This is the lower clamp and camera floor of a small four-motor camera aircraft, with its datum at the centre of the control boards and the nose toward -y. Four arm roots lie on it along the diagonals, held by M3 bolts from below on 30.5 and 20 mm squares; each arm brings up to 2.8 N·m of bending. M3 screws also hold 5 mm posts at (±11.25, -74.5) and (±10, -44), and two upright camera plates, 2 mm thick, stand at x = ±10.6, centred on y = -59.5, on tabs 9.75 mm long and 2 mm deep. A 6.9 mm assembly pin passes through the centre. It must be light, cheap and electrically insulating, at 3,000 a year.

The plate needs bending strength at the arms and little more than a floor at the nose. I rout it from 2.5 mm phenolic laminate, which insulates, needs no mould and takes the 2 mm tabs within its thickness.

A 33 × 30 mm centre carries four round ears of 5.7 mm radius, one under each arm root. Their free inner corners have 4 mm radii, because the bending passes from ear to plate there. The nose runs forward 27.4 mm wide and swells to 29.4 mm round the foremost posts, which leaves 1.85 mm beside their holes.

The tab slots are 10 × 2.25 mm, with relieved corners so that square tabs seat. Only 1.2 mm of plate remains outside the reliefs, the narrowest strip in the nose. Between the slots an X-shaped window saves mass and leaves two crossed bars. The centre hole is 7 mm, for the pin.

The part in CadQuery (millimetres):

```python
"""Bottom plate. Lower clamp and camera floor."""

from math import cos, hypot, radians, sin, tan
import cadquery as cq

BOTTOM_T = 2.5
PLATE_T = 2  # camera plates
CORNER_R = 0.8
TAB_PLAY = 0.25  # of a camera plate's tabs in their slots; the sheet runs up to 0.15 over
M3_CLEAR = 3.2
STACK_OUTER, STACK_INNER = 30.5, 20  # standard board squares, shared by the arm bolts
CENTRE_HOLE = 7
NOSE_POST = (11.25, -74.5)
FRONT_POST = (10, -44)
DIAGONAL = 45  # all four roots lie on the diagonals of the board patterns
BOLT_RADIUS = hypot(STACK_OUTER, STACK_OUTER) / 2
CLAMP_W, CLAMP_L, EAR_R = 33, 30, 5.7
CLAMP_CORNER_R = 4  # a wide root, where an arm's moment passes from its ear into the plate
SHOULDER_R = 20
NOSE_HALF = 13.7
NOSE_EAR = [(14.7, -77.7, 3.3), (14.7, -73.2, 4), (NOSE_HALF, -71.3, 4)]
NOSE_Y = -78.6
CHIN_NOTCH = (5.8, -75.6, 1.5)
CHIN_CROSS = (-68.4, -57.3, -46.2, 27, 4, 4)
CHIN_BARS = (1.5, CORNER_R, 1.8, CORNER_R)
CAMERA_Y, CAMERA_GAP = -59.5, 19.2  # the camera's screws draw the plates onto a standard 19 mm micro camera
TAB_SLOT = 10
CAMERA_X = (CAMERA_GAP + PLATE_T) / 2


def pairs(*points):
    """Each point, and its image on the other side of the frame."""
    return [(side * x, y) for x, y in points for side in (1, -1)]


def square(size, y=0):
    return pairs((size / 2, y - size / 2), (size / 2, y + size / 2))


def with_left_side(corners):
    return corners + [(-x, y, r) for x, y, r in reversed(corners) if x]


def upright_at(body, x, y):
    """The upright edge of a body nearest to (x, y)."""
    return body.edges("|Z").edges(cq.selectors.NearestToPointSelector((x, y, BOTTOM_T / 2)))


def rounded(corners):
    """A slab through corners (x, y, radius), counter-clockwise."""
    slab = cq.Workplane("XY").polyline([(x, y) for x, y, _ in corners]).close().extrude(BOTTOM_T)
    for x, y, radius in corners:
        if radius:
            slab = upright_at(slab, x, y).fillet(radius)
    return slab


def x_window(front, crossing, rear, angle, front_half, rear_half, bar, point_r, base_r, side_r):
    """Four three-cornered openings that leave two crossed bars."""
    slope, taper = tan(radians(angle)), (rear_half - front_half) / (rear - front)
    along, across = bar / 2 / sin(radians(angle)), bar / 2 / cos(radians(angle))
    room = front_half + taper * (crossing - front) - across
    ahead, behind = room / (slope + taper), room / (slope - taper)
    side = [(across, crossing, side_r), (across + slope * ahead, crossing - ahead, side_r), (across + slope * behind, crossing + behind, side_r)]
    return (
        rounded(side)
        .mirror("YZ", union=True)
        .union(rounded(with_left_side([(slope * (crossing - along - front), front, base_r), (0, crossing - along, point_r)])))
        .union(rounded(with_left_side([(0, crossing + along, point_r), (slope * (rear - crossing - along), rear, base_r)])))
    )


def tab_slots():
    """Two slots for the camera plates, relieved at the corners for the tabs' square edges."""
    x, y, r = (PLATE_T + TAB_PLAY) / 2, TAB_SLOT / 2, CORNER_R
    slot = (
        cq.Workplane("XY")
        .moveTo(-x, y)
        .lineTo(x, y)
        .threePointArc((x + r, y - r), (x, y - 2 * r))
        .lineTo(x, -y + 2 * r)
        .threePointArc((x + r, -y + r), (x, -y))
        .lineTo(-x, -y)
        .threePointArc((-x - r, -y + r), (-x, -y + 2 * r))
        .lineTo(-x, y - 2 * r)
        .threePointArc((-x - r, y - r), (-x, y))
        .close()
        .extrude(BOTTOM_T)
    )
    return slot.translate((CAMERA_X, CAMERA_Y, 0)).union(slot.translate((-CAMERA_X, CAMERA_Y, 0)))


def clamp(deck, half, way):
    """The four-eared clamp under the arm roots, blended into a deck of that half width on the side way of y."""
    body = cq.Workplane("XY").rect(CLAMP_W, CLAMP_L).extrude(BOTTOM_T)
    for angle in (DIAGONAL, -DIAGONAL):
        body = body.union(cq.Workplane("XY").slot2D(2 * BOLT_RADIUS + 2 * EAR_R, 2 * EAR_R, angle).extrude(BOTTOM_T))
    x, y = CLAMP_W / 2 + 0.01, CLAMP_L / 2 + 0.01
    body = body.edges("|Z").edges(cq.selectors.BoxSelector((-x, -y, 0), (x, y, BOTTOM_T))).fillet(CLAMP_CORNER_R)
    body = body.union(deck)
    for side in (1, -1):
        body = upright_at(body, side * half, way * (STACK_OUTER / 2 + EAR_R)).fillet(SHOULDER_R)
    return body


def holes(diameter, points):
    return cq.Workplane("XY").pushPoints(points).circle(diameter / 2).extrude(BOTTOM_T)


nose = rounded(with_left_side([CHIN_NOTCH, (CHIN_NOTCH[0], NOSE_Y, CORNER_R), *NOSE_EAR, (NOSE_HALF, 0, 0)]))
plate = (
    clamp(nose, NOSE_HALF, -1)  # its round ears lie under the arms
    .cut(x_window(*CHIN_CROSS, *CHIN_BARS))
    .cut(tab_slots())
    .cut(holes(CENTRE_HOLE, [(0, 0)]))
    .cut(holes(M3_CLEAR, [*square(STACK_OUTER), *square(STACK_INNER), *pairs(FRONT_POST, NOSE_POST)]))
)

result = plate
```
